A wafer cassette rides on a carriage that slides on two upright 12 mm rods, between a base plate and a head plate 198 mm apart. Each rod needs a soft end stop at both ends.
- The carriage is 60 mm tall and must keep 130 mm of travel.
- Going down, it lands on the stops with the steel end face of a ball bush, 12 mm inside and 21 mm outside. Going up, it meets them with a flat aluminium face that has a 14 mm hole round the rod.
- Worst case: the drive stalls downward with 140 N, and 30 N of weight adds to it. Two stops share this. The speed is 16 mm/s.
- Other parts stay at least 17 mm from the rod's axis.
- A stop that comes loose must not drop into the machine.
- Clean room, 15 to 30 °C.
- 480 a year.

The plates leave 198 - 60 = 138 mm, and the travel takes 130 mm of it. That leaves 4 mm for each stop, so the part is a flat ring 4 mm thick, die cut from polyurethane rubber sheet. One ring serves at all four places.

At 16 mm/s there is hardly any impact to absorb. The ring mainly keeps metal from meeting metal and carries the stalled drive. The outside of 20 mm stays within the bush's 21 mm face, so the whole ring is supported. Each takes (140 + 30) / 2 = 85 N on 193 mm², or 0.44 MPa, which is low for this rubber.

The 12.4 mm bore leaves 0.2 mm round the rod. The ring slips on easily and the rod centres it while the glue sets. Because it is closed, the rod still holds it if the glue lets go.

CAD program (FreeCAD, mm):

```python
"""Buffer ring."""

import FreeCAD as App
import Part
from FreeCAD import Vector

ROD_D = 12
BUFFER_T = 4
UP = Vector(0, 0, 1)

bore = ROD_D + 0.4
d = 20
height = BUFFER_T

ring = Part.makeCylinder(d / 2, height, Vector(0, 0, 0), UP)
ring = ring.cut(Part.makeCylinder(bore / 2, height, Vector(0, 0, 0), UP))

result = ring
Part.show(result)
```
